- Presses a rubber cup over a printhead's nozzles by hand, to seal, prime and flush them between jobs.
- Datum: the middle of the nozzles, on the front face of the head plate.
- Head plate: flat, with M4 threads 32 mm to either side. The nozzle face lies 1 mm behind it, in a 46 x 36 mm window.
- Cup: 38 x 30 mm, 4 mm high, corners rounded 4 mm, with a 5 mm stem 12 mm long in its back for a syringe.
- The cup's lip should be squeezed 0.5 mm on the nozzle face, the same every time.
- Sensors begin 44 mm to one side; lamp windows 40 mm above and below.
- UV-curing ink, gloved hands, frequent use.
- One per machine, 200 a year.

The squeeze must not depend on how hard someone tightens, so the holder seats metal to metal on the head plate. The cup's pocket is 2.5 mm deep. The 4 mm cup then stands out 1.5 mm, reaches 1 mm into the window and is squeezed by the remaining 0.5.

I mill it from 6061 aluminium, because pocket depth is the one size that matters, and anodise it against ink. It is 80 x 40 x 6 mm, which clears sensors and lamps and leaves a 3.5 mm floor behind the cup. The pocket has 0.1 mm of room all round, and a 5.2 mm hole lets the stem through. So loose a cup would drop out when the holder comes off, so it is glued in round its sides; glue under it would add to the squeeze.

Two 4.5 mm holes at 32 mm take M4 thumb screws, so no tool is needed. The outer corners are rounded 6 mm for the hand.

The part in build123d (millimetres):

```python
"""Cap holder. Screwed on the head plate by hand, z = 0 against it, to prime, purge and park the printhead"""

from build123d import *

X, Y, Z = Vector(1, 0, 0), Vector(0, 1, 0), Vector(0, 0, 1)
CLEAR = {3: 3.4, 4: 4.5, 5: 5.5, 6: 6.6, 8: 9}  # ISO 273, medium
CAP_SCREWS = (-32, 32)
HOLDER, CUP, CUP_SEAT, CUP_STEM = (80, 40, 6), (38, 30, 4), 2.5, 5  # the nozzle cap; on the head plate its lip is squeezed 0.5 on the nozzle face


def on(point, way, across=None):
    """A place at point whose z axis is way."""
    way = Vector(way)
    return Location(Plane(Vector(point), x_dir=across or (Y if abs(way.X) > 0.9 else X), z_dir=way))


def holes(points, way, d, depth):
    """Holes into a face that looks along way."""
    with Locations(*[on(p, way) for p in points]):
        Cylinder(d / 2, depth, align=(Align.CENTER, Align.CENTER, Align.MAX), mode=Mode.SUBTRACT)


def windows(points, way, along, size, depth, radius=1):
    with BuildSketch(*[Plane(on(p, way, along)) for p in points]) as outline:
        RectangleRounded(*size, radius)
    extrude(outline.sketch, amount=depth, dir=-Vector(way), mode=Mode.SUBTRACT)


length, width, t = HOLDER
with BuildPart() as holder:
    with BuildSketch():
        RectangleRounded(length, width, 6)
    extrude(amount=t)
    windows([(0, 0, 0)], -Z, X, (CUP[0] + 0.2, CUP[1] + 0.2), CUP_SEAT, 4)
    holes([(0, 0, t)], Z, CUP_STEM + 0.2, t)
    holes([(a, 0, t) for a in CAP_SCREWS], Z, CLEAR[4], t)

result = holder.part
```
